- In a hand-cranked can opener, this gear drives the cutter from the knob's shaft at 1:1.
- Datum: the shaft axis and the gear's front face, which runs against a 13 mm bearing flange.
- The shaft's end is 5.6 mm square, with corners on a 6.9 mm circle. It is 5 mm long and shared with a feed wheel that takes the rear 2.5 mm.
- The mating gear has 12 teeth on a 17 mm pitch circle. Its axle leans 24°, and its teeth are tapered to suit a straight gear with a 22.5° pressure angle.
- The centres move with the can's seam. With no can in the tool, the teeth go 0.45 mm deeper than their working depth. They part fully when the handles open, and must mesh again by themselves.
- Torque: 4 N m at worst.
- Grease, water, food acids. 300,000 a year.

The mating gear takes up the axle's lean, so this one can be a plain flat gear. It is blanked from 2.5 mm 420 stainless strip and hardened, which fills the room on the shaft.

Changing centres call for long teeth: the tips reach 19.8 mm and the roots go down to 12.6 mm, 3.6 mm deep in all. Each tooth is thinned by 0.28 mm at the pitch circle, as this gear's half of the backlash. The tips have 0.4 mm corners, so that they slide into mesh when the handles close. The roots have the same radius.

At 4 N m a tooth loaded near its tip takes 4,000 / 9.5 = 420 N. Its root, 1.8 mm thick, then sees 420 N × 2.8 mm / 1.4 mm³ = 840 MPa, high but within the hardened steel's strength.

The square hole matches the shaft's end, which is swelled into it at assembly.

The model, in CadQuery:

```python
"""Drive gear, on the shaft's axis: rear face at z = 0, front face at z = GEAR_T."""

from math import acos, cos, hypot, pi, radians, sin, tan
import cadquery as cq

RUN = 0.1
BORE = 7
DRIVE_AF = 5.6
TEETH, PITCH_D, PRESSURE_ANGLE, DEDENDUM, BACKLASH, GEAR_T, GEAR_CORNER = 12, 17, 22.5, 2.2, 0.55, 2.5, 0.4
DRIVE_TIP_D = 19.8
SHAFT_D = BORE - RUN


def squared(d, flats, length):
    """A round with four flats."""
    return (
        cq.Workplane("XY")
        .circle(d / 2)
        .extrude(length)
        .intersect(cq.Workplane("XY").rect(flats, flats).extrude(length))
    )


def gear_outline(tip_d, pressure):
    """Involute teeth, the first on the x axis."""
    pitch, tip = PITCH_D / 2, tip_d / 2
    root = pitch - DEDENDUM
    base, thick = pitch * cos(pressure), pi * pitch / TEETH - BACKLASH / 2

    def polar(r, angle):
        return (r * cos(angle), r * sin(angle))

    def flank(r, tooth, side):
        # radial below the base circle
        roll = acos(base / max(r, base))
        half = thick / PITCH_D + tan(pressure) - pressure - tan(roll) + roll
        return polar(r, 2 * pi * tooth / TEETH + side * half)

    middle = (base + tip) / 2
    outline = cq.Workplane("XY").moveTo(*flank(root, 0, -1))
    for i in range(TEETH):
        outline = (
            outline.lineTo(*flank(base, i, -1))
            .threePointArc(flank(middle, i, -1), flank(tip, i, -1))
            .lineTo(*flank(tip, i, 1))
            .threePointArc(flank(middle, i, 1), flank(base, i, 1))
            .lineTo(*flank(root, i, 1))
            .threePointArc(polar(root, 2 * pi * (i + 0.5) / TEETH), flank(root, i + 1, -1))
        )
    return outline.close()


def corners(body, r):
    """The upright edges at distance r from the axis."""
    return body.edges("|Z").filter(lambda e: abs(hypot(e.Center().x, e.Center().y) - r) < 0.01)


gear = gear_outline(DRIVE_TIP_D, radians(PRESSURE_ANGLE)).extrude(GEAR_T)
gear = corners(gear, PITCH_D / 2 - DEDENDUM).fillet(GEAR_CORNER)
gear = corners(gear, DRIVE_TIP_D / 2).fillet(GEAR_CORNER)
gear = gear.cut(squared(SHAFT_D, DRIVE_AF, GEAR_T))

result = gear
```
